This part closes the underside and both ends of a small tracked robot's hull, between two aluminium side walls whose inner faces are 264 mm apart. Measured from the ground and the robot's middle, its underside lies at 44 mm and its end faces at 272 mm fore and aft, rising to 103 mm where the lid begins; the walls' lower corners have a 17 mm radius. A 2.9 kg battery in a 178 x 123 mm tray enters from below, centred 105 mm behind the middle, on a hatch with eight M4 screws (from the tray's middle, 101 mm sideways and 35 fore and aft, and 50 sideways and 73.5 fore and aft), while a 16 mm charge socket sits in the rear end (100 left, 81 up) and an M28 camera in the front (60 right, 81 up). It meets rain and stones, and 25 are needed a year.

The part has to be a tight tub with few seams, and 25 a year pay for no press tool. I take 2 mm 5052-H32 sheet, which bends and welds well, laser cut flat and bent up at both ends. The inside bend radius is 15 mm, so the outside is 17 and follows the side walls' corners; each side then needs one continuous weld.

The opening is 182 x 127 mm, 2 mm clear of the battery tray all round. That leaves 41 mm of floor on each side of it. Two millimetres of sheet hold fewer than three M4 threads, so the eight hatch holes are 5.4 mm, for clinch nuts.

The socket's 16.2 mm hole and the camera's 28.3 mm hole are cut in the flat sheet. Both lie wholly above the bends, which end 61 mm above the ground, so they stay round.

The part in CadQuery (millimetres):

```python
"""Belly."""

import cadquery as cq

HULL_X = 135
WALL_T = 3
BELLY_T = 2
HULL_IN = HULL_X - WALL_T
HULL_END = 272
FLOOR_Z = 44
NOSE_Z = 103
BELLY_R = 15
CHARGE_AT = (-100, 81)
NOSE_CAMERA_AT = (60, 81)
PANEL_HOLE = 16.2  # for the 16 mm charge socket
BATTERY_Y = -105
OPENING = (182, 127)
HATCH_LAP = 20
HATCH_BOLT_X, HATCH_BOLT_Y = (-50, 50), (-35, 35)
CAMERA_THREAD = 28
CLINCH = {3: (4.2, 6.3, 1.5), 4: (5.4, 7.9, 2), 5: (6.4, 8.7, 2)}  # self-clinching nuts: hole, body, height


def trough(end, floor, radius):
    """A block across the hull, up to the nose height, with its two lower edges rounded."""
    return (
        cq.Workplane("XY", origin=(0, 0, floor))
        .box(2 * HULL_IN, 2 * end, NOSE_Z - floor, centered=(True, True, False))
        .edges("|X and <Z")
        .fillet(radius)
    )


HATCH_BOLTS = ([(u * (OPENING[0] + HATCH_LAP) / 2, BATTERY_Y + y) for u in (-1, 1) for y in HATCH_BOLT_Y]
               + [(x, BATTERY_Y + u * (OPENING[1] + HATCH_LAP) / 2) for u in (-1, 1) for x in HATCH_BOLT_X])

belly = trough(HULL_END, FLOOR_Z, BELLY_R + BELLY_T).cut(
    trough(HULL_END - BELLY_T, FLOOR_Z + BELLY_T, BELLY_R)
)

opening = (
    cq.Workplane("XY", origin=(0, BATTERY_Y, FLOOR_Z))
    .rect(*OPENING)
    .extrude(BELLY_T)
    .edges("|Z")
    .fillet(6)
)
charge_hole = (
    cq.Workplane("XZ", origin=(CHARGE_AT[0], -HULL_END, CHARGE_AT[1]))
    .circle(PANEL_HOLE / 2)
    .extrude(-BELLY_T)
)
camera_hole = (
    cq.Workplane("XZ", origin=(NOSE_CAMERA_AT[0], HULL_END, NOSE_CAMERA_AT[1]))
    .circle((CAMERA_THREAD + 0.3) / 2)
    .extrude(BELLY_T)
)
nut_holes = (
    cq.Workplane("XY", origin=(0, 0, FLOOR_Z))
    .pushPoints(HATCH_BOLTS)
    .circle(CLINCH[4][0] / 2)
    .extrude(BELLY_T)
)

result = belly.cut(opening).cut(charge_hole).cut(camera_hole).cut(nut_holes)
```
